When the water container of a robot cleaner is slid home, an air line from a small pump has to connect by itself and stay tight at about 5 kPa. The container carries a round spigot, 10 mm outside and 4.5 mm long, with a chamfered tip. It enters through a notch in an upright wall 1.8 mm thick; the notch is 13 mm wide, round at the bottom and open at the top. From the wall's face toward the container, the spigot's tip ends 2.1 mm inside and the container's front stops 2.4 mm outside. A deck closes the notch 14 mm above the spigot's axis. The hose, 3.4 mm outside, comes from the other side. The container may sit up to 1 mm further out than intended. The part sees damp and daily use; 100,000 a year.

A face seal would open as soon as the container moved back by 1 mm. So I seal round the spigot instead, with a soft cup that it slides into.

The cup's lip is 8.8 mm across and stretches over the 10 mm spigot. Behind the lip the cup widens to 11 mm, so only the lip rubs and the container goes in easily. The spigot passes about 2 mm of its full diameter beyond the lip, more than the 1 mm of play.

Round the outside a groove 1.6 mm wide grips the 1.8 mm wall. The part is pushed down into the notch from above. A flat tab, 13 mm wide, fills the notch up to the deck, which then keeps the seal from riding up.

At the back a 3 mm hole holds the 3.4 mm hose by its stretch, and a smaller hole behind it stops the hose. Silicone stays soft in damp, and is elastic enough to strip off the mould's core and out of its own groove.

The part in build123d (millimetres):

```python
"""Port seal. A soft cup in a notch of the wall. The hose is pushed into its back.
The origin is on the spigot's axis, 3.3 inside the wall's face toward the container; z points to the container, y up."""

import math
from build123d import *

DRAFT = 0.6
DECK_Z = 72
AIR_PORT = (95, 58)
SPIGOT_D = 10
PORT_GRIP = 0.6
PORT_NOTCH = 13


def outline(*corners):
    """A face through corners (x, y) or (x, y, radius)."""
    points, turns = [Vector(*c[:2]) for c in corners], []
    for k, (corner, p) in enumerate(zip(corners, points)):
        if len(corner) < 3 or not corner[2]:
            turns.append((p, None, p))
            continue
        back, ahead = (points[k - 1] - p).normalized(), (points[(k + 1) % len(points)] - p).normalized()
        half = math.acos(back.dot(ahead)) / 2
        run, middle = corner[2] / math.tan(half), (back + ahead).normalized() * (corner[2] / math.sin(half) - corner[2])
        turns.append((p + back * run, p + middle, p + ahead * run))
    edges = []
    for (start, middle, end), following in zip(turns, turns[1:] + turns[:1]):
        edges += [Edge.make_three_point_arc(start, middle, end)] if middle is not None else []
        edges.append(Edge.make_line(end, following[0]))
    return upward(Face(Wire(edges)))


def upward(face):
    return face if face.normal_at().Z > 0 else -face


def rect(x0, x1, y0, y1, r=0):
    return outline((x0, y0, r), (x1, y0, r), (x1, y1, r), (x0, y1, r))


def disc(d, at=(0, 0)):
    return Face(Wire.make_circle(d / 2, Plane((*at, 0))))


def prism(shape, z0, z1, draft=DRAFT, on=Plane.XY):
    """The sketch extruded from z0 to z1, narrowing by the draft as it goes."""
    solid = Solid.extrude(upward(shape.face()).moved(Location((0, 0, z0))), (0, 0, z1 - z0))
    if draft:
        sides = [f for f in solid.faces() if abs(f.normal_at().Z) < 0.5]
        solid = solid.draft(sides, Plane((0, 0, z0), z_dir=(0, 0, z1 - z0)), draft)
    return solid.moved(on.location)


def spun(*corners, start=0, end=360):
    """A section (r, z) revolved about z, from start to end in degrees, counted from -x."""
    return Solid.revolve(outline(*corners).moved(Plane.XZ.location).rotate(Axis.Z, 180 + start), end - start, Axis.Z)


neck, flange, lip, room = PORT_NOTCH / 2 + 0.1, PORT_NOTCH / 2 + 1.1, SPIGOT_D / 2 - PORT_GRIP, SPIGOT_D / 2 + 0.5
front, back = 1.65, 3.25  # its groove grips the wall's faces
with BuildPart() as seal:
    add(spun((1.5, -4), (3.2, -4), (3.3, -1), (neck, -1), (flange, front), (neck, front), (neck, back), (flange, back), (flange - 0.2, 4.2), (room + 0.5, 5), (room - 0.1, 5),
             (lip, 4.4), (lip, 4.1), (room, 3.9), (room, 0.5), (1, 0.5), (1, -0.2), (1.5, -0.2)))
    add(prism(rect(-neck + 0.1, neck - 0.1, 0, DECK_Z - AIR_PORT[1]) - disc(PORT_NOTCH - 1), front, back, 0))  # its tab fills the notch, and the deck holds it down

result = seal.part
```
